- Joins a vertical drive shaft to a side brush that the user pulls off when it is worn. It also guides the shaft's lower end.
- Heights above the floor, on the shaft's axis.
- Shaft: steel, 2 mm, knurled; its lower end must stop at 10.5 mm.
- Housing: ABS, with a round hole that opens downward at 13.5 mm; 6.86 mm across there and 6.78 mm at 18.5 mm. Round its mouth is a flat roof.
- Brush: pushed on from below. It has a hexagonal socket of 6.25 mm across flats and stops with its top at 11.8 mm. Two sprung barbs, 5.1 mm apart when closed, catch above a ledge at 9.8 mm.
- Torque: 0.6 mN·m sweeping, about 10 when the brush is caught; 280 rpm.
- Hair and grit all round. Two per robot, 400,000 a year.

This piece turns in an ABS hole, so it is acetal, which slides well on ABS and steel.

From the top down it has four zones:
- a journal, 6.5 mm across at its top at 18.5 mm, with about 0.27 mm of play in the housing;
- a 10 mm flange from 13.2 to 11.8 mm, which covers the hole's mouth against hair, 0.3 mm under the roof, and stops the brush;
- a neck of 4.6 mm, which leaves the closed barbs free;
- a hexagon of 6 mm across flats below 9.8 mm, which takes the torque and whose upper edge holds the barbs.

The neck lies between two wider zones, so two slides form it in the mould. The rest draws straight.

The shaft is pressed into a 1.97 mm bore, 8 mm deep, whose floor at 10.5 mm stops it. A caught brush puts 10 / 1 = 10 N on the knurl. A 1.2 mm vent runs on through the hexagon and lets the air out during pressing.

CAD program (CadQuery, mm):

```python
"""Brush coupling."""

import math
import cadquery as cq

THIN = 1.4  # thickness of the flange
CORE_DRAFT = 0.5
LEAD_IN = 0.3
PRESS_BORE = 1.97
PRESS_VENT = 1.2
BRUSH_HUB_TOP = 11.8
BRUSH_HEX = 6
BRUSH_NECK_Z = 9.8
BRUSH_NECK_D = 4.6
RECESS_ROOF = 13.5
JOURNAL_D = 6.6
BRUSH_SHAFT_Z = 10.5


def tan(degrees):
    return math.tan(math.radians(degrees))


def turned(profile):
    """Revolves a profile of (radius, z) about the vertical axis."""
    return cq.Workplane("XZ").polyline(profile).close().revolve(360, (0, 0), (0, 1))


def press_seat(d, mouth, stop, end):
    """A press bore on the axis whose floor stops the shaft, with a vent beyond it."""
    r, vent = d / 2, PRESS_VENT / 2
    return turned([
        (0, mouth),
        (r + LEAD_IN, mouth),
        (r, mouth - LEAD_IN),
        (r, stop),
        (vent, stop),
        (vent, end),
        (0, end),
    ])


flange, top, end = BRUSH_HUB_TOP + THIN, RECESS_ROOF + 5, BRUSH_NECK_Z - 4
journal_r = (JOURNAL_D - 0.1) / 2

hexagon = (
    cq.Workplane(cq.Plane(origin=(0, 0, BRUSH_NECK_Z), xDir=(1, 0, 0), normal=(0, 0, -1)))
    .polygon(6, BRUSH_HEX / math.cos(math.radians(30)))
    .extrude(BRUSH_NECK_Z - end, taper=CORE_DRAFT)
)

body = turned([
    (0, BRUSH_NECK_Z),
    (BRUSH_NECK_D / 2, BRUSH_NECK_Z),
    (BRUSH_NECK_D / 2, BRUSH_HUB_TOP),
    (5, BRUSH_HUB_TOP),
    (5, flange),
    (journal_r + (top - flange) * tan(CORE_DRAFT), flange),
    (journal_r, top),
    (0, top),
])

result = body.union(hexagon).cut(press_seat(PRESS_BORE, top, BRUSH_SHAFT_Z, end))
```
